Customers bolt their grippers to this part of a palletizing robot. It joins the tool reducer's output to a standard tool face and turns with up to 1,000 N m while 210 kg hang from it.

Toward the tool it must offer ISO 9409-1-125-6-M10: six M10 threads on a 125 mm circle, an 80 mm recess, and a 10 mm pin hole on the same circle, midway between two threads. Toward the robot it takes a carrier of 116 mm diameter, with nine M8 threads at 49 mm radius, in three groups of three spaced 20° apart. The reducer's fixed case begins 7 mm behind the carrier's face. Grease is filled in through the middle (M10 × 1). Plants are dusty and damp. We need 300 a year.

Two bolt patterns have to share one disc, so their angles come first. I centre the three M8 groups at 60°, 180° and 300° from the pin hole and put the M10 threads at 30°, 90° and so on. At least 4 mm of steel then remains between a screw head's counterbore and a thread.

The disc is C45, 145 mm in diameter and 30 mm thick, turned from a sawn blank and blackened. The diameter leaves 5 mm outside the M10 threads, but it is less than the standard's 160 mm, so a tool has to centre in the recess. The thickness takes an 8 mm tool recess and a 5 mm seat for the carrier, with 17 mm between them. With the carrier 5 mm deep in its seat, the rim runs 2 mm clear of the fixed case.

The M8 heads are sunk 12 mm from the tool side, so nothing stands proud of the tool face, and 13 mm remain under them. At 1,000 N m each screw's joint carries 1,000 / (9 × 0.049) = 2.3 kN. The pin hole is reamed.

The model, in CadQuery:

```python
"""Tool flange: z = 0 is the tool's face, and the carrier's face lies on the floor of its seat at z = 25."""

import math
import cadquery as cq

LEAD_IN = 1
PITCH = {3: 0.5, 4: 0.7, 5: 0.8, 6: 1, 8: 1.25, 10: 1.5, 12: 1.75, 14: 2, 16: 2}
CLEARANCE = {3: 3.4, 4: 4.5, 5: 5.5, 6: 6.6, 8: 9, 10: 11, 12: 13.5, 14: 15.5, 16: 17.5}
COUNTERBORE = {5: 10, 6: 11, 8: 14, 10: 18, 12: 20, 16: 26}
RV4_CARRIER, RV4_RING = 58, (8, 49, (-20, 0, 20))
SPIGOT = 5
TOOL_D, TOOL_T = 145, 30
TOOL_PCD, TOOL_RECESS, TOOL_RECESS_DEEP, TOOL_PIN = 125, 80, 8, 10  # holes, recess and pin of ISO 9409-1-125-6-M10


def polar(radius, angle):
    return radius * math.cos(math.radians(angle)), radius * math.sin(math.radians(angle))


def circle_of(radius, count, phase=0):
    return [polar(radius, phase + 360 * k / count) for k in range(count)]


def cluster_holes(ring, phase=0):
    return [polar(ring[1], phase + cluster + angle) for cluster in (0, 120, 240) for angle in ring[2]]


def turned(*profile):
    """A solid about Z from (radius, z) points."""
    return cq.Workplane("XZ").polyline(profile).close().revolve(360, (0, 0, 0), (0, 1, 0))


def drill_point(diameter, angle=140):
    return diameter / 2 / math.tan(math.radians(angle / 2))


def drilled(diameter, depth, angle=140):
    return turned((0, 0), (diameter / 2, 0), (diameter / 2, -depth), (0, -depth - drill_point(diameter, angle)))


def tap_drill(m):
    return round((m - PITCH[m]) * 10 + 0.1) / 10


def tapped(m, depth):
    """A blind thread below z = 0; the drill goes three pitches deeper."""
    core, drill = tap_drill(m), depth + 3 * PITCH[m]
    return turned((0, 0), (m / 2, 0), (m / 2, -depth), (core / 2, -depth), (core / 2, -drill), (0, -drill - drill_point(core)))


TOOL_SINK, TOOL_CLUSTERS = 12, 60
TOOL_HOLES = circle_of(TOOL_PCD / 2, 6, 30)
TOOL_FACE = cq.Plane(origin=(0, 0, 0), xDir=(1, 0, 0), normal=(0, 0, -1))

threads = cq.Workplane(TOOL_FACE).pushPoints(TOOL_HOLES).eachpoint(tapped(10, 16).val(), useLocalCoordinates=True)
pin = cq.Workplane(TOOL_FACE).pushPoints([(TOOL_PCD / 2, 0)]).eachpoint(drilled(TOOL_PIN, 12).val(), useLocalCoordinates=True)

flange = (
    cq.Workplane("XY")
    .circle(TOOL_D / 2)
    .extrude(TOOL_T)
    .faces("<Z").workplane(origin=(0, 0, 0))
    .hole(TOOL_RECESS, TOOL_RECESS_DEEP)
    .faces(">Z").workplane(origin=(0, 0, TOOL_T))
    .hole(2 * RV4_CARRIER, SPIGOT)
    .faces("<Z or >Z").edges()
    .chamfer(LEAD_IN)
    .faces("<Z").workplane(origin=(0, 0, 0))
    .hole(10)  # the tool reducer's grease inlet, M10 x 1
    .pushPoints(cluster_holes(RV4_RING, TOOL_CLUSTERS))
    .cboreHole(CLEARANCE[8], COUNTERBORE[8], TOOL_SINK)
    .cut(threads)
    .cut(pin)
)

result = flange
```
